A robot's turret has a round service opening in its top, closed by a thin steel lid. The joint between the two must keep out dust and water to IP67.

- Opening: 72 mm across, which must stay free.
- Milled seat round it: 88 mm across, but cut off straight 41 mm in front of the centre, where the casting steps down. The arm's rubber stop works just beyond.
- Four M3 screws on an 80 mm circle, at 45° to the front.
- Each screw has a steel spacer ring, 5 mm across and 1 mm high, which sets the lid's height over the seat.
- The lid comes off for service.
- 1,500 a year.

The spacers leave a 1 mm gap. I fill it with closed-cell foam cut at 1.5 mm, so it is squeezed by a third without bending the lid.

The outline is a circle of 87.4 mm, just inside the seat. Two flats, 80 mm apart, keep it 1 mm back from the step in front; a matching flat behind lets it go on either way round. At the flats the foam is still 4 mm wide beside the 72 mm opening.

The four holes are 5 mm and fit the spacer rings, which also place the gasket. They are its narrowest spots, with 1.5 mm of foam toward the opening and 1.2 mm outside, so it needs care in handling. A steel-rule die cuts outline, opening and holes in one stroke.

CAD program (build123d, mm):

```python
"""Hatch gasket."""

from build123d import *

FOAM = 1.5
LIMITER = {3: 5, 4: 6.5}
HATCH_D, HATCH_PCD, HATCH_FLATS = 72, 80, 80  # opening, screw circle, and width across the flats, which leave the arm's rubber stop its room
thickness = FOAM
holes = LIMITER[3]
opening = HATCH_D

with BuildPart() as hatch:
    with BuildSketch():
        Circle(HATCH_PCD / 2 + 3.7)
        Rectangle(HATCH_FLATS, 2 * HATCH_PCD, mode=Mode.INTERSECT)
        with PolarLocations(HATCH_PCD / 2, 4, 45):
            Circle(holes / 2, mode=Mode.SUBTRACT)
        if opening:
            Circle(opening / 2, mode=Mode.SUBTRACT)
    extrude(amount=thickness)

result = hatch.part
```
